- Four rods at right angles, all moved by one micro servo: this part connects them to its shaft.
- Each rod is 0.7 mm wire, hooked in 7 mm from the axis. One rod may jam and take the full 0.09 N m.
- Keep within a 10 mm radius, since neighbouring linkages pass close by.
- Shaft: 20 spline teeth, 30° flanks, 3.9 mm over tips, 3.4 mm over roots, 2.7 mm long; M1.6 x 3 screw in its end, into 2.8 mm of thread.
- The user pushes it on by hand and expects no slop, in dry or damp air.
- Make 60,000 a year.

Two crossed bars, each 18 mm long with round ends, give the four arms. They reach 9 mm from the axis, inside the 10 mm allowed, and leave 1.6 mm beyond each 0.8 mm link hole.

If one rod jams it pulls 90 / 7 = 13 N. At the hub's edge the bending is 13 x 4.15 = 54 N mm, and an arm 3.2 mm wide and 0.9 mm thick sees 54 / 1.54 = 35 MPa. The horn is moulded in acetal (POM), which takes that, as it yields at about 65 MPa. It lets the hub stretch over a spline 0.003 mm tight on each flank, and it stays tight in damp air. There it grows 0.2% at most, which is 0.004 mm at half the teeth's depth, 1.83 mm from the axis. The flanks reach their 30° only at 2 mm, just beyond the tips; here they lean 18°, and each opens by 0.004 x tan 18° = 0.001 mm. That leaves 0.002 mm of grip. PA6 would grow about 0.7%, or 0.013 mm, and open each flank by 0.013 x tan 18° = 0.004 mm, which is 0.001 mm of play. Only a thin strip at the teeth's feet would still touch, and damp PA6 creeps and wears loose on it. Its arms would also have little to spare, as damp PA6 yields near 40 MPa. Injection moulding forms arms, holes and socket in one shot.

The hub is 5.7 mm across and 3.3 mm high, with a small blend where it meets the arms. Its socket is 2.4 mm deep on a 2.7 mm spline, so 0.3 mm stays free above the case. A lead-in at the mouth helps the teeth find their grooves.

CAD program (CadQuery, mm):

```python
"""Cross horn in acetal (POM), lying on its outer face at z = 0: the socket for the shaft opens upward."""

from math import acos, cos, pi, radians, sin, tan
import cadquery as cq

DRAFT = 0.5
INSIDE_R = 0.2
DEDENDUM = 1.25
BREAK = 0.05
SPLINE = (0.2, 20, -0.25, 3.9, 0.01)  # the shaft's spline: 20 teeth, 3.9 across
SPLINE_ANGLE = 30
HORN_HUB_D, HORN_H, HORN_T, HORN_ARM_W = 5.7, 3.3, 0.9, 3.2
HORN_SCREW_HOLE, HORN_LEAD_IN, LINK_HOLE, EJECTOR_D, MARK_DEPTH = 1.7, 0.3, 0.8, 2, 0.05
HORN_GRIP, HORN_GAP = 0.003, 0.02  # a thumb's push fit: tight on each flank of the spline, clear at tips and roots
LINK_R, EJECTOR_R = 7, 4.4
CROSS_REACH = 9


def level(z):
    return cq.Workplane("XY", origin=(0, 0, z))


def lean(height):
    """How far a drafted wall leans over that height."""
    return height * tan(radians(DRAFT))


def cone(bottom_r, top_r, height, z=0):
    return cq.Workplane(obj=cq.Solid.makeCone(bottom_r, top_r, height, pnt=cq.Vector(0, 0, z)))


def teeth(workplane, gear, angle, thinner=0, grow=0):
    """The outline of an involute spline with a tooth on +x and flat roots; grow moves tips and roots outward."""
    module, count, shift, outside, backlash = gear
    pitch_r = module * count / 2
    base_r = pitch_r * cos(radians(angle))
    root_r, tip_r = pitch_r - module * (DEDENDUM - shift) + grow, outside / 2 + grow
    thick = module * (pi / 2 + 2 * shift * tan(radians(angle))) - backlash - thinner
    middle_r = root_r + (tip_r - root_r) * 0.5 ** 1.4

    def involute(a):
        return tan(a) - a

    def at(r, side, turn=0):
        half = thick / (2 * pitch_r) + involute(radians(angle)) - involute(acos(min(base_r / r, 1)))
        return r * cos(turn + side * half), r * sin(turn + side * half)

    outline = workplane.moveTo(*at(root_r, -1))
    for k in range(count):
        turn = 2 * pi * k / count
        outline = (
            outline
            .threePointArc(at(middle_r, -1, turn), at(tip_r, -1, turn))
            .threePointArc(at(tip_r, 0, turn), at(tip_r, 1, turn))
            .threePointArc(at(middle_r, 1, turn), at(root_r, 1, turn))
            .threePointArc(at(root_r, 0, turn + pi / count), at(root_r, -1, turn + 2 * pi / count))
        )
    return outline.close()


def cross(height):
    arm = level(0).slot2D(2 * CROSS_REACH, HORN_ARM_W).extrude(height)
    return arm.union(level(0).slot2D(2 * CROSS_REACH, HORN_ARM_W, 90).extrude(height))


hub = (
    cone(HORN_HUB_D / 2, HORN_HUB_D / 2 - lean(HORN_H), HORN_H)
    .faces(">Z").edges().fillet(INSIDE_R)
)

# blend at the root of the hub, as far as the arms reach
blend_r = HORN_HUB_D / 2 + INSIDE_R - BREAK
blend = cone(blend_r, blend_r - INSIDE_R, INSIDE_R, HORN_T).intersect(cross(HORN_H))

socket = teeth(
    level(HORN_T), SPLINE, SPLINE_ANGLE, thinner=2 * HORN_GRIP, grow=HORN_GAP
).extrude(HORN_H - HORN_T)
lead_in = cone(SPLINE[3] / 2 - HORN_LEAD_IN, SPLINE[3] / 2 + BREAK, HORN_LEAD_IN, HORN_H - HORN_LEAD_IN)

screw_hole = level(0).circle(HORN_SCREW_HOLE / 2).extrude(HORN_T)
link_holes = level(0).polarArray(LINK_R, 0, 360, 4).circle(LINK_HOLE / 2).extrude(HORN_T)
marks = level(HORN_T).polarArray(EJECTOR_R, 0, 360, 4).circle(EJECTOR_D / 2).extrude(-MARK_DEPTH)

result = (
    cross(HORN_T)
    .union(hub)
    .union(blend)
    .cut(socket)
    .cut(lead_in)
    .cut(screw_hole)
    .cut(link_holes)
    .cut(marks)
)
```
